Three drawers leave a microplate reader through doorways, each shut by a sprung flap that the drawer pushes down. Design the frame that carries the flap. Origin: middle of the hinge pin; x outward, y along the pin, z up.

- Reader's wall: outer face at x=-5. Tapping screws of 2.9 mm come through it at y=±66, z=10 and reach x=2.5.
- Pin: 3 mm across, 142 mm long, glued into the frame.
- Flap: 114 mm wide, with knuckles 7 mm across. Shut, its inner face lies at x=-4, against felt 1 mm thick on the wall. Open, it must stop level, its underside at z=1.
- Spring: 0.6 mm wire, coiled round the pin. One leg points down at x=-2, y=0 to z=-7 and pushes toward the wall.
- Drawer: passes at y=-51 to 49, above z=5.
- Room: the outer cover begins at x=13, with an opening from y=-75 to 75; below, z=-10 is the limit.

Held shut, the flap takes up to 35 N. Quantity: 450 a year.

The frame holds pin, spring and stop in the right places to each other, so all are in one piece. Printing it in PA12 powder makes the pin's bores, the spring's seat and the lip together, without a mould for 450 a year.

Two cheeks, 13.6 mm wide, carry the pin's ends and take the screws from behind. They stand 114.8 mm apart. That gives the flap 0.4 mm of play at each end, and the drawer passes between them. The bore is 3.1 mm for the 3 mm pin. Printed bores can come out up to 0.3 mm tight, so a 3.1 mm drill is run through both before the pin is glued in.

A bar 3.9 mm thick joins the cheeks below the knuckles. Its front lip, 2.4 mm thick, rises to z=1 and stops the open flap level.

The spring's lower leg drops into a 1.4 mm hole in the bar, and a small block behind the leg takes its push. The frame ends 5 mm short of the outer cover.

The model, in build123d:

```python
"""Door frame."""

from build123d import *

CUT = Mode.SUBTRACT
X, Y, Z = (1, 0, 0), (0, 1, 0), (0, 0, 1)
FELT = 1
DOOR_W = 114
FRAME_SCREWS = [(-66, 10), (66, 10)]
DOOR_WIRE = 0.6
DOOR_COIL = 2


def sketch_plane(axis, at):
    return {X: Plane.YZ.offset(at), Y: Plane.XZ.offset(-at), Z: Plane.XY.offset(at)}[axis]


def prism(axis, a, b, outline, mode=Mode.ADD):
    """Extrudes an outline of (u, v) or (u, v, corner radius) from a to b. Along X it lies in y, z; along Y in x, z."""
    with BuildSketch(sketch_plane(axis, a)) as face:
        Polygon(*[p[:2] for p in outline], align=None)
        for u, v, r in (p for p in outline if len(p) == 3 and p[2]):
            fillet(face.vertices().sort_by_distance((u, v, 0))[0], r)
    extrude(face.sketch, b - a, dir=axis, mode=mode)


def rounds(axis, a, b, places, d, mode=Mode.ADD):
    """Extrudes a circle at each place."""
    with BuildSketch(sketch_plane(axis, a)) as face:
        with Locations(*places):
            Circle(d / 2)
    extrude(face.sketch, b - a, dir=axis, mode=mode)


def holes(axis, a, b, places, d):
    rounds(axis, a, b, places, d, CUT)


def block(x, y, z, mode=Mode.ADD, r=0):
    """A box between limits; r rounds its upright and top edges."""
    box = Solid.make_box(x[1] - x[0], y[1] - y[0], z[1] - z[0], Plane((x[0], y[0], z[0])))
    add(box.fillet(r, box.edges().sort_by(Axis.Z)[4:]) if r else box, mode=mode)


O = [(0, 0)]

half, back = DOOR_W / 2 + 0.4, -4 - FELT
with BuildPart() as frame:
    prism(Y, -half, half, [(back, -9.5), (8, -9.5), (8, 1), (5.6, 1), (5.6, -5.6), (back, -5.6)])  # its lip stops the door, level
    for y in (-71, half):
        prism(Y, y, y + 71 - half, [(back, -9.5), (8, -9.5), (8, 16, 2), (back, 16)])
    block((back, -DOOR_COIL - DOOR_WIRE / 2), (-3, 3), (-5.6, -3))
    holes(Z, -9.5, -5.6, [(0.7 - DOOR_COIL - DOOR_WIRE / 2, 0)], 1.4)
    holes(Y, -71, 71, O, 3.1)
    holes(X, back, 5, FRAME_SCREWS, 2.4)

result = frame.part
```
